In a robot's wrist two parallel shafts, 120 mm apart, must turn the same way at the same speed. An idler runs midway between them, and each shaft carries one of these gears.

- Datum: the outer face of the shaft bearing's inner ring; distances run outward.
- Shaft: 15 mm, with a 5 x 5 x 16 key from 5 to 21 mm and a circlip at 24 mm. The gear must fill the space between ring and circlip.
- Bearing: 15 x 32 mm. A shim of 26 mm bore and a circlip lie in front of its outer ring, and stand still. The circlip's lugs reach in to a 22.9 mm circle.
- Fixed housing faces reach out to 5 mm.
- Idler: module 2, 30 teeth, straight, 20 degrees, from 8 to 24 mm.
- Torque 9.5 N m, peak 18, reversing, at up to 3,000 rpm in grease.
- 800 a year.

With the idler midway, the centres are 60 mm apart. At module 2 that gives 30 teeth here too, and a 64 mm tip.

The gear is turned from 16MnCr5, hobbed, broached and case-hardened, and its bore is ground. Its flanks stay as hobbed, with each tooth cut 0.15 mm thin for backlash.

The teeth are 16 mm wide, level with the idler's, and run 3 mm clear of the housing. At peak the tooth force is 18 / 0.03 = 600 N, about 52 MPa in bending.

An 8 mm hub reaches in to the bearing's inner ring, so ring and circlip hold the gear without a screw. The hub is 22 mm across and passes the 26 mm shim with 2 mm to spare all round, but the circlip's lugs with only 0.45 mm, so it can't be thicker there, only beyond them.

That leaves only about 1 mm of hub over the 2.3 mm deep keyway. It is tolerable because the key lies mostly under the teeth: just its first 3 mm is in the hub.

The part in FreeCAD (millimetres):

```python
"""Wrist spur gear. Z points outward, and z = 0 lies 1 mm outward of the brief's datum: the hub starts at z = -1, on the bearing's inner ring."""

import math
import FreeCAD as App
import Part
from FreeCAD import Vector

UP = Vector(0, 0, 1)

LEAD = 0.5  # lead-in chamfer
BACKLASH = 0.15
KEY_5 = (5, 5, 16, 3, 2.3)
SHIM_T = 1

module, teeth, start, end = 2, 30, 7, 23
bore = 15
pitch_r = module * teeth / 2
tip_r = module * (teeth + 2) / 2

# half section (r, z), to be revolved about Z
SPUR_BLANK = [
    (bore / 2 + LEAD, -SHIM_T),
    (11, -SHIM_T),
    (11, start),
    (tip_r, start),
    (tip_r, end),
    (bore / 2 + LEAD, end),
    (bore / 2, end - LEAD),
    (bore / 2, -SHIM_T + LEAD),
]


def turned(profile):
    """A turned piece from its half section (r, z)."""
    points = [Vector(r, 0, z) for r, z in profile]
    face = Part.Face(Part.makePolygon(points + points[:1]))
    return face.revolve(Vector(0, 0, 0), UP, 360)


def hub_keyway(bore, key, start, end):
    """A broached keyway, on the +x side of a bore."""
    return Part.makeBox(bore / 2 + key[4], key[0], end - start, Vector(0, -key[0] / 2, start))


def tooth_half_angle(r):
    """Half the angle of a 20 degree involute tooth at radius r."""
    pressure = math.radians(20)
    roll = math.acos(min(1, pitch_r * math.cos(pressure) / r))
    return math.pi / (2 * teeth) - BACKLASH / (2 * pitch_r) + math.tan(pressure) - pressure - math.tan(roll) + roll


def tooth_gaps():
    """The ring that a hob takes out of a blank; a tooth stands on +x."""
    root, tip, fillet_h = pitch_r - 1.25 * module, tip_r + 0.2, 0.38 * module

    def spot(tooth, way, r, wider=0):
        angle = 2 * math.pi * tooth / teeth + way * (tooth_half_angle(r) + wider / r)
        return Vector(r * math.cos(angle), r * math.sin(angle), start)

    edges, low, foot = [], root + fillet_h, 0.6 * fillet_h
    for k in range(teeth):
        following = (k + 1) % teeth
        edges += [
            Part.LineSegment(spot(k, -1, root, foot), spot(k, -1, low)).toShape(),
            Part.Arc(spot(k, -1, low), spot(k, -1, pitch_r), spot(k, -1, tip)).toShape(),
            Part.LineSegment(spot(k, -1, tip), spot(k, 1, tip)).toShape(),
            Part.Arc(spot(k, 1, tip), spot(k, 1, pitch_r), spot(k, 1, low)).toShape(),
            Part.LineSegment(spot(k, 1, low), spot(k, 1, root, foot)).toShape(),
            Part.LineSegment(spot(k, 1, root, foot), spot(following, -1, root, foot)).toShape(),
        ]
    toothed = Part.Face(Part.Wire(edges)).extrude(UP * (end - start))
    return Part.makeCylinder(tip + 2, end - start, Vector(0, 0, start)).cut(toothed)


# half a tooth pitch of turn puts the seam of the blank in a gap and in the keyway
wheel = turned(SPUR_BLANK).rotated(Vector(0, 0, 0), UP, 180 / teeth)
wheel = wheel.cut(tooth_gaps())
wheel = wheel.cut(hub_keyway(bore, KEY_5, -SHIM_T, end))

result = wheel
Part.show(result)
```
